This part holds a toy robot's drum in front of its belly. Measured from the middle of the drum's flat underside, which is 27 mm across, of 0.2 mm sheet and open in its middle with a 13 mm sound hole, the torso's belly and chin meet in a crease 13.7 mm behind and 3.3 mm above; from there the belly rises, leaning 5° back from the drum's axis, and the chin runs back and down at 45°, both in 0.2 mm sheet. A stick strikes the drum about twice a second, a finger may press its middle with 5 N, no heat may touch the decorated sheet, and 50,000 are needed a year.

The finger's 5 N is the load that counts. Where the bracket's upright cheeks begin, 10.9 mm back, it bends the floor with 55 N mm. A flat floor of 16 × 0.3 mm would see 55 / 0.24 = 229 MPa and stay bent. Two ribs, 0.7 mm deep, run across that place and bring it down to about 90 MPa.

The piece is folded from 0.3 mm tinplate in a progressive die. Four tabs go up through the drum's underside and are folded past square, until their ends bear on the thin sheet.

Behind the drum, two upright cheeks are cut to the angle of belly and chin and bear on both. Each cheek has one tab into the belly, 3.5 mm above the crease, and one into the chin, 2.5 mm below it. With a hold on either side of the crease, the drum can't nod.

CAD program (build123d, mm):

```python
"""Drum bracket."""

from math import cos, pi, radians, tan
from build123d import *

TIN = 0.2  # tinplate
TAB_W, TAB_FOOT = 2.4, 1.5
TORSO_Z = 16.5
TORSO_H = 41.7
BELLY_Y, BACK_Y, CHEST_TOP_Y = -17.5, 18, -9.8
CREASE_Z, BELLY_Z, CHIN_Y, RUMP = 23, 5.5, -11, 3.5
SHOULDER = Vector(3.6, 45.5)
HAND_DISC = (Vector(-30, -14.4), 6.8)
TIP_D = 5.5
DRUM_Y, DRUM_TILT = -31.8, 5
DRUM_H = 10.2
BRACKET_T, BRACKET_W, BRACKET_TAB_Y, CHEEK_Y, CHEEK_H = 0.3, 16, (0.5, 6.3), 10.9, 8.2
BRACKET_RIB_AT, BRACKET_RIB = (4, 7.6), (1.4, 12.6, 0.6, 0.7)
CHEEK_TABS = ((3.5, TAB_W), (2.5, 1.6))


def strip(points, t=TIN, radii=None):
    """Section of a sheet along its middle line, with an inner radius at each corner (half the thickness if not given)."""
    points = [Vector(p) for p in points]
    ways = [(b - a).normalized() for a, b in zip(points, points[1:])]
    radii = radii or [t / 2] * len(ways)
    sides = []
    for half in (t / 2, -t / 2):
        aside = lambda p, way: p + Vector(-way.Y, way.X) * half
        edges, at = [], aside(points[0], ways[0])
        for corner, a, b, r in zip(points[1:], ways, ways[1:], radii):
            back = (r + t / 2) * tan(radians(a.get_angle(b)) / 2)
            start, end = aside(corner - a * back, a), aside(corner + b * back, b)
            edges += [Edge.make_line(at, start), Edge.make_tangent_arc(start, a, end)]
            at = end
        sides.append((edges + [Edge.make_line(at, aside(points[-1], ways[-1]))]))
    ends = [Edge.make_line(sides[0][k] @ s, sides[1][k] @ s) for k, s in ((0, 0), (-1, 1))]
    return Face(Wire(sides[0] + sides[1] + ends))


def fold(root, along, toward, width, points, t=TIN, radii=None):
    """A strip of that width from its root; its points are measured along and toward."""
    plane = Plane(root, x_dir=along, z_dir=Vector(along).cross(Vector(toward))).offset(-width / 2)
    return Solid.extrude(plane * strip(points, t, radii), plane.z_dir * width)


def tab_line(reach, foot, closed, t=TIN):
    """Middle line of a tab that is folded square at reach, or the same length left straight."""
    return [(0, 0), (reach, 0), (reach, foot)] if closed else [(0, 0), (reach + foot - (2 - pi / 2) * t, 0)]


def tab(root, along, toward, through, closed, width=TAB_W, foot=TAB_FOOT, t=TIN):
    """A tab that passes through so much metal and is folded flat behind it."""
    lap = 0.15
    line = tab_line(lap + through + t / 2, foot, closed, t)
    return fold(Vector(root) - Vector(along) * lap, along, toward, width, line, t)


def emboss(length, width, r, height):
    """A raised panel with walls at 45 degrees, from the sizes of its top."""
    with BuildPart() as panel:
        with BuildSketch():
            RectangleRounded(length + 2 * height, width + 2 * height, r + height)
        extrude(amount=height, taper=45)
    return panel.part


TORSO_CORNERS = [(BACK_Y, TORSO_H), (CHEST_TOP_Y, TORSO_H), (BELLY_Y, CREASE_Z), (BELLY_Y, BELLY_Z), (CHIN_Y, 0), (BACK_Y - RUMP, 0), (BACK_Y, RUMP)]


def torso_wall(k):
    """The outside of the wall from corner k to the next: its x is the robot's, its y runs back to corner k."""
    a, b = (Vector(0, *TORSO_CORNERS[i % len(TORSO_CORNERS)]) for i in (k, k + 1))
    return Plane(a, x_dir=(1, 0, 0), z_dir=Vector(1, 0, 0).cross(a - b))


TOP, CHEST, BELLY, CHIN, BACK = (torso_wall(k) for k in (0, 1, 2, 3, 6))


def cheek_tabs():
    """Wall, place along it and width of the tabs of the drum's bracket, and the way to the crease between the two."""
    (above, belly_w), (below, chin_w) = CHEEK_TABS
    return [(BELLY, BELLY_Z - CREASE_Z + above, belly_w, -1), (CHIN, -below, chin_w, 1)]


STICK_AT = SHOULDER + HAND_DISC[0]  # as it lies on the drum
DRUM_TOP_Z = STICK_AT.Y - TIP_D / 2 / cos(radians(DRUM_TILT)) - (STICK_AT.X - DRUM_Y) * tan(radians(DRUM_TILT))
DRUM = Plane(Pos(0, DRUM_Y, DRUM_TOP_Z) * Rot(DRUM_TILT, 0, 0) * Pos(0, 0, -DRUM_H - TIN))
BRACKET_TAB_X = BRACKET_W / 2 + 2 * BRACKET_T


def bracket_ribs():
    return [(side * BRACKET_RIB_AT[0], BRACKET_RIB_AT[1]) for side in (1, -1)]


closed = True
ribbed = True

# A ribbed floor with four tabs up into the drum's base; behind the drum two cheeks bear on belly and chin, and are tabbed into both
t, torso = BRACKET_T, DRUM.location.inverse() * Pos(0, 0, TORSO_Z)
belly, chin = (Plane(torso * wall.location) for wall in (BELLY, CHIN))
heel, top = (wall.intersect(Axis((0, 0, z), (0, 1, 0))) for wall, z in ((chin, t), (belly, CHEEK_H)))
front = BRACKET_TAB_Y[0] - TAB_W / 2 - 2 * t
with BuildPart() as bracket:
    with Locations((0, front, -t)):
        Box(BRACKET_W, heel.Y - front, t, align=(Align.CENTER, Align.MIN, Align.MIN))
    for x, y in bracket_ribs() if ribbed else []:
        for z, mode in ((-t, Mode.ADD), (0, Mode.SUBTRACT)):
            add(Pos(x, y, z) * Rot(180, 0, 0) * emboss(*BRACKET_RIB), mode=mode)
    reach = 2.2 * t  # the tab is folded past square, until its end bears on the tin
    line = [(-3 * t, 0), (0, 0), *([(0, reach), (-TAB_FOOT, TIN + t)] if closed else [(0, reach + TAB_FOOT - t / 2)])]
    for side in (1, -1):
        x = side * BRACKET_TAB_X
        for y in BRACKET_TAB_Y:
            add(fold((x, y, -t / 2), (side, 0, 0), (0, 0, 1), TAB_W, line, t))
        add(fold((x, (CHEEK_Y + heel.Y) / 2, -t / 2), (side, 0, 0), (0, 0, 1), heel.Y - CHEEK_Y, [(-3 * t, 0), (0, 0), (0, 1.5 * t)], t))
        with BuildSketch(Plane.YZ.offset(x)):
            Polygon((CHEEK_Y, t), (heel.Y, t), (chin.origin.Y, chin.origin.Z), (top.Y, top.Z), (top.Y - TAB_FOOT, top.Z), (CHEEK_Y, chin.origin.Z), align=None)
        extrude(amount=t / 2, both=True)
        for wall, y, width, _ in cheek_tabs():
            wall = belly if wall is BELLY else chin
            add(tab(wall.from_local_coords((x, y)), -wall.z_dir, (-side, 0, 0), TIN, closed, width, t=t))

result = bracket.part
```
